Design the web that joins a studded feed roller to its hydraulic wheel motor on a tree harvester. The roller's shell is a tube of 238 mm bore and 136 mm length. The motor's hub face lies 84 mm inside it, measured from the rim on the motor's side. That hub is 168 mm across and has a 92 mm pilot and six M14 threads, 16 mm deep, on a 140 mm circle. The motor gives up to 1,270 Nm, and the stem presses on the middle of the shell with up to 22 kN. Bark and snow pack into the open shell and have to find a way out. Rollers are exchanged when their studs wear. The yearly number is 120.

Hub and shell are coaxial, so a flat disc joins them. It is laser-cut from 10 mm S355, 237.6 mm across to drop into the 238 mm bore, and welded there.

The stem's force acts 68 mm from the rim and the disc's middle is at 89 mm, so the offset is only 21 mm. The bending moment is 22 kN × 0.021 m = 0.46 kNm.

A 92.5 mm hole centres the disc on the pilot. Six 15.5 mm holes take the M14 bolts, so a worn roller comes off as a unit. Torque loads each bolt's joint with 1,270 / (6 × 0.07) = 3.0 kN. The pilot has play, so the stem's force adds 22 / 6 = 3.7 kN. The clamped faces carry these 6.7 kN by friction: an M14 bolt of class 8.8, tightened to 55 kN, holds 0.15 × 55 = 8.3 kN, provided that the faces are kept free of paint. A 25 mm bolt leaves 15 mm in the hub's 16 mm thread.

Six 26 mm holes on a 192 mm circle let bark and snow out. They lie between the bolts, and leave about 10 mm of metal towards the weld.

CAD program (CadQuery, mm):

```python
"""Roller disc."""

import cadquery as cq

WELD_GAP = 0.4  # on the diameter, between the disc and the shell's bore
DRUM_D = 254
DRUM_WALL = 8
DISC_T = 10
HUB_PCD = 140
HUB_PILOT = 92
DRUM_BORE = DRUM_D - 2 * DRUM_WALL

result = (
    cq.Workplane("XY")
    .circle((DRUM_BORE - WELD_GAP) / 2)
    .circle((HUB_PILOT + 0.5) / 2)
    .polarArray(HUB_PCD / 2, 0, 360, 6)
    .circle(15.5 / 2)
    .polarArray(192 / 2, 30, 360, 6)  # let bark and snow out
    .circle(26 / 2)
    .extrude(DISC_T)
)
```
